This half frame sits on the nose below the eyes and carries a lens that swings over the bridge to serve either eye, plus two folding temples. Measure from the lens's pivot axis and the rear face of its lug. The lug is 2.2 mm thick with a 3 mm end radius, and a spring washer needs 0.2 mm more ahead of it. The pivot screw, driven from behind, has a 3 x 0.8 mm head, a 2 x 3.1 mm shoulder and 2.4 mm of 1.2 mm thread. The lens rim is an oval 56 x 42.6 mm, centred 34 mm to either side, and must come to rest there. The upright temple axes lie 64.1 mm to each side, 12.6 mm behind and 15.3 mm below. Each takes a metal eye 1.5 mm thick and a 1.4 x 6.5 mm screw. A temple may be pulled outward with 2 N, 134 mm behind its axis. We need 200,000 a year.

Two open cradles, a slotted bridge and four knuckles in one piece call for injection moulding. Polycarbonate is tough enough for the thin cradles: 2 N at 148 mm gives about 38 MPa in their weakest section, 3.9 x 3.6 mm with edges rounded to 0.7 mm, against a yield of about 60.

The bridge slot is 2.4 mm wide, for lug and washer. Its rear face has no draft, so the lens turns true; the front face has it all. The front cheek is 3.4 mm thick: 2.4 mm of thread, two diameters, then 0.5 mm for the tip and 0.5 mm of closed skin. The cradles follow the rim's lower edge and stop it on both sides.

The knuckles are 4.2 mm across. Their slot matches the eye's 1.5 mm, so the screw's pull goes into friction, and it runs 3.5 mm ahead of the screw so that they can spring. Its flared mouth leads the eye in. The lower knuckle holds about 3 mm of thread.

CAD program (FreeCAD, mm):

```python
"""Front: x from the middle, y toward the wearer, z up from the foot of the cradles.

The brief's datum, the pivot axis and the rear face of the lug, lies at z = 25.5 and y = 4.7.
"""

import math
import FreeCAD as App
import Part
from FreeCAD import Vector

DRAFT = 1
EDGE_R = 0.7
WIDTH = 135
PIVOT_Z = 25.5
CHEEK_Z, CHEEK_R = 26.2, 4.8
BRIDGE_Y = -1.1
FRONT_CHEEK = 3.4
SLOT, REAR_CHEEK = 2.4, 1.5
SLOT_BACK = BRIDGE_Y + FRONT_CHEEK + SLOT  # the face that the lug turns on
BRIDGE_BACK = SLOT_BACK + REAR_CHEEK
SLOT_FLOOR_Z, SLOT_FLOOR_R = 19.5, 9  # the floor follows the nose arch
UNDERSIDE = [(0, 16.5), (2.6, 15.4), (5.6, 11.6), (10.7, 5.8), (19, 1.5), (31, 0), (43, 0.7), (55, 3.1), (70, 7.5)]
CRADLE = [(CHEEK_R, CHEEK_Z), (6.2, 18.3), (9.9, 11.2), (19, 5.5), (31, 4), (43, 4.8), (54, 8.5), (60, 12.3), (64, 13.5), (70, 13.5)]
CRADLE_WAYS = [(0, -1), (1, 0)]  # upright at the bridge, level at the hinge
FACE = [(0, BRIDGE_Y), (10, -0.3), (22, 1.1), (33, 2.7), (45, 5), (56, 7.7), (67.3, 11.3)]
BACK = [(0, BRIDGE_BACK), (7, 6.2), (13, 5.2), (22, 4.8), (33, 6.6), (45, 8.9), (56, 11.4), (62, 13)]
CORNER_R, NOOK_R = 2, 1
HINGE_X, HINGE_Y, HINGE_Z = 64.1, 17.3, 10.2
HINGE_TOP, HINGE_BOTTOM = 13.7, 6.1
KNUCKLE_R = 2.1
KNUCKLE_REACH = 3.5  # their slot runs so far ahead of the screw, so that they spring
SEAM = 1.2  # the stop face and the outer wall end so far ahead of the screw, and leave the knuckles free
PLAY = 0.3
MOUTH_L, MOUTH_FLARE = 0.6, 0.2  # lead-in of the slot
EYE_R, EYE_T = 2, 1.5
HINGE_SCREW = dict(length=6.5, head_d=2.5, head_h=0.8, pilot_d=1.15, shank_d=1.4)
PIVOT_SCREW = dict(length=5.5, head_d=3, head_h=0.8, pilot_d=1, shank_d=2)  # its plain shoulder carries the lug, seats on the front cheek and sets the width of the slot
SCREW_PLAY, TIP_ROOM = 0.1, 0.5
PIVOT_HEAD = Vector(0, BRIDGE_BACK, PIVOT_Z)  # driven from behind
HINGE_HEADS = [Vector(side * HINGE_X, HINGE_Y, HINGE_TOP) for side in (1, -1)]
LUG_T = 2.2
LUG_Y = SLOT_BACK - LUG_T / 2


def drafted(depth):
    return depth * math.tan(math.radians(DRAFT))


def both_sides(points):
    return [(-x, v) for x, v in points[:0:-1]] + points


def mirrored(shape):
    return shape.mirror(Vector(0, 0, 0), Vector(1, 0, 0))


def spline(points, tangents=None):
    points = [Vector(*p) for p in points]
    curve = Part.BSplineCurve()
    if tangents:
        first, last = [Vector(*t) for t in tangents]
        curve.interpolate(Points=points, InitialTangent=first, FinalTangent=last)
    else:
        curve.interpolate(points)
    return curve.toShape()


def beside(points, by, tangents=None):
    """The points of a spline, moved to its right."""
    curve = spline(points, tangents)
    # the spline's parameter is the length of the chords
    params = [0.0]
    for p, q in zip(points, points[1:]):
        params.append(params[-1] + math.dist(p, q))
    return [Vector(*p) + curve.tangentAt(u).cross(Vector(0, 0, by)) for p, u in zip(points, params)]


def rounded(points, tip, radius):
    """A spline over both sides, and the arc and the line that lead from its right end to the tip."""
    curve = spline(both_sides(points))
    first, last = curve.FirstParameter, curve.LastParameter
    up = Vector(0, 0, 1)
    corner = Vector(*points[-1])
    tip = Vector(*tip)
    off_line = up.cross((tip - corner).normalize())
    # halve the interval until the arc touches both the spline and the line
    low, high = (first + last) / 2, last
    for _ in range(60):
        u = (low + high) / 2
        start = curve.valueAt(u)
        off_curve = up.cross(curve.tangentAt(u))
        centre = start + off_curve * radius
        if (centre - corner).dot(off_line) > radius:
            low = u
        else:
            high = u
    middle = centre - (off_curve + off_line).normalize() * radius
    end = centre - off_line * radius
    arc = Part.Arc(start, middle, end).toShape()
    return curve.Curve.toShape(first + last - u, u), arc, Part.LineSegment(end, tip).toShape()


def side_prism(points, origin, length):
    """A polygon, given in y and z from the origin, extruded along x."""
    corners = [origin + Vector(0, y, z) for y, z in points]
    return Part.Face(Part.makePolygon(corners + corners[:1])).extrude(Vector(length, 0, 0))


def screw_hole(head, out, screw, free, beyond):
    """Pocket, free hole and pilot for a screw whose head lies flush with the given point."""
    seat = head - out * screw["head_h"]
    pocket = Part.makeCylinder((screw["head_d"] + SCREW_PLAY) / 2, 2 * screw["head_h"], seat, out)
    shank = Part.makeCylinder((screw["shank_d"] + SCREW_PLAY) / 2, free - screw["head_h"], seat, out * -1)
    pilot = Part.makeCylinder(screw["pilot_d"] / 2, screw["length"] + beyond, seat, out * -1)
    return pocket.fuse(shank).fuse(pilot)


def bridge_slot():
    """Its rear face is square to the pivot; the front one has all the draft."""
    half = 1.5 * SLOT_FLOOR_R
    floor = Part.makeCylinder(
        SLOT_FLOOR_R, 2 * SLOT, Vector(0, LUG_Y - SLOT, SLOT_FLOOR_Z - SLOT_FLOOR_R), Vector(0, 1, 0)
    )
    reach = SLOT_FLOOR_R - 1
    return side_prism(
        [(0, -half), (0, half), (-SLOT - drafted(half), half), (-SLOT + drafted(half), -half)],
        Vector(-reach, SLOT_BACK, PIVOT_Z),
        2 * reach,
    ).cut(floor)


def hinge_cuts():
    """What is taken from each end of the front to leave a stop face and two round knuckles."""
    reach = 3 * KNUCKLE_R
    arc = Part.Arc(Vector(-KNUCKLE_R, 0, 0), Vector(0, KNUCKLE_R, 0), Vector(KNUCKLE_R, 0, 0)).toShape()
    sides = Part.makePolygon([
        Vector(KNUCKLE_R, 0, 0),
        Vector(KNUCKLE_R, -SEAM, 0),
        Vector(2 * KNUCKLE_R, -SEAM, 0),
        Vector(2 * KNUCKLE_R, 0, 0),
        Vector(reach, 0, 0),
        Vector(reach, reach, 0),
        Vector(-reach, reach, 0),
        Vector(-reach, 0, 0),
        Vector(-KNUCKLE_R, 0, 0),
    ])
    knuckles = Part.Face(Part.Wire([arc] + sides.Edges)).extrude(Vector(0, 0, PIVOT_Z))
    knuckles.translate(Vector(HINGE_X, HINGE_Y, 0))
    # the slot of the eye: parallel and without play, so that all of the screw's pull squeezes the eye; its mouth is flared
    mouth = EYE_T / 2 + 2 * MOUTH_FLARE
    eye = side_prism(
        [
            (-KNUCKLE_REACH, -EYE_T / 2),
            (KNUCKLE_R - MOUTH_L, -EYE_T / 2),
            (KNUCKLE_R + MOUTH_L, -mouth),
            (KNUCKLE_R + MOUTH_L, mouth),
            (KNUCKLE_R - MOUTH_L, EYE_T / 2),
            (-KNUCKLE_REACH, EYE_T / 2),
        ],
        Vector(HINGE_X + EYE_R + PLAY, HINGE_Y, HINGE_Z),
        -reach,
    )
    # the flat under the lower knuckle
    narrow = KNUCKLE_R - drafted(KNUCKLE_REACH)
    wide = KNUCKLE_R + drafted(KNUCKLE_REACH)
    flat = side_prism(
        [(-KNUCKLE_REACH, -narrow), (KNUCKLE_REACH, -wide), (KNUCKLE_REACH, wide), (-KNUCKLE_REACH, narrow)],
        Vector(HINGE_X + KNUCKLE_R, HINGE_Y, HINGE_BOTTOM - KNUCKLE_R),
        -reach,
    )
    cuts = knuckles.fuse(eye).fuse(flat)
    return cuts.fuse(mirrored(cuts))


def outline(y):
    """The front's outline at a given depth, with draft."""
    grow = drafted(y - LUG_Y)
    under = spline(beside(both_sides(UNDERSIDE), grow))
    cradle = spline(beside(CRADLE, -grow, CRADLE_WAYS), CRADLE_WAYS)
    end = Part.LineSegment(under.valueAt(under.LastParameter), cradle.valueAt(cradle.LastParameter)).toShape()
    radius = CHEEK_R + grow
    cheek = Part.Arc(
        Vector(radius, CHEEK_Z, 0), Vector(0, CHEEK_Z + radius, 0), Vector(-radius, CHEEK_Z, 0)
    ).toShape()
    wire = Part.Wire([under, end, cradle, cheek, mirrored(cradle), mirrored(end)])
    wire.Placement = App.Placement(Vector(0, y, 0), App.Rotation(Vector(1, 0, 0), 90))
    return wire


def is_upright(face):
    u0, u1, v0, v1 = face.ParameterRange
    return abs(face.normalAt((u0 + u1) / 2, (v0 + v1) / 2).z) < 1e-4


def is_vertical(edge):
    return abs(edge.tangentAt((edge.FirstParameter + edge.LastParameter) / 2).z) > 0.9999


def make_front():
    back = HINGE_Y + 2 * KNUCKLE_R
    body = Part.makeLoft([outline(BRIDGE_Y - 1), outline(back + 1)], True, True)

    # curve of the face, nose rests and end pieces, from above
    outer = (WIDTH / 2 + drafted(back - HINGE_Y), back)
    inner = (BACK[-1][0] + drafted(back - BACK[-1][1]), back)
    face, corner, outer_side = rounded(FACE, outer, CORNER_R)
    rear, nook, inner_side = rounded(BACK, inner, NOOK_R)
    end = [corner, outer_side, Part.LineSegment(Vector(*outer), Vector(*inner)).toShape(), inner_side, nook]
    plan = Part.Face(Part.Wire([face, *end, rear, *[mirrored(e) for e in reversed(end)]]))
    plan.translate(Vector(0, 0, -2))
    body = body.common(plan.extrude(Vector(0, 0, 2 * PIVOT_Z)))

    # the upper and lower edges of the upright faces, except at the very back
    edges = [
        e
        for f in body.Faces if is_upright(f)
        for e in f.Edges if not is_vertical(e) and e.CenterOfMass.y < back - 0.01
    ]
    body = body.makeFillet(EDGE_R, edges)

    body = body.cut(hinge_cuts()).cut(bridge_slot())
    body = body.cut(screw_hole(PIVOT_HEAD, Vector(0, 1, 0), PIVOT_SCREW, BRIDGE_BACK - LUG_Y, TIP_ROOM))
    for head in HINGE_HEADS:
        body = body.cut(screw_hole(head, Vector(0, 0, 1), HINGE_SCREW, HINGE_TOP - HINGE_Z, 4 * TIP_ROOM))
    return body


result = make_front()
Part.show(result)
```
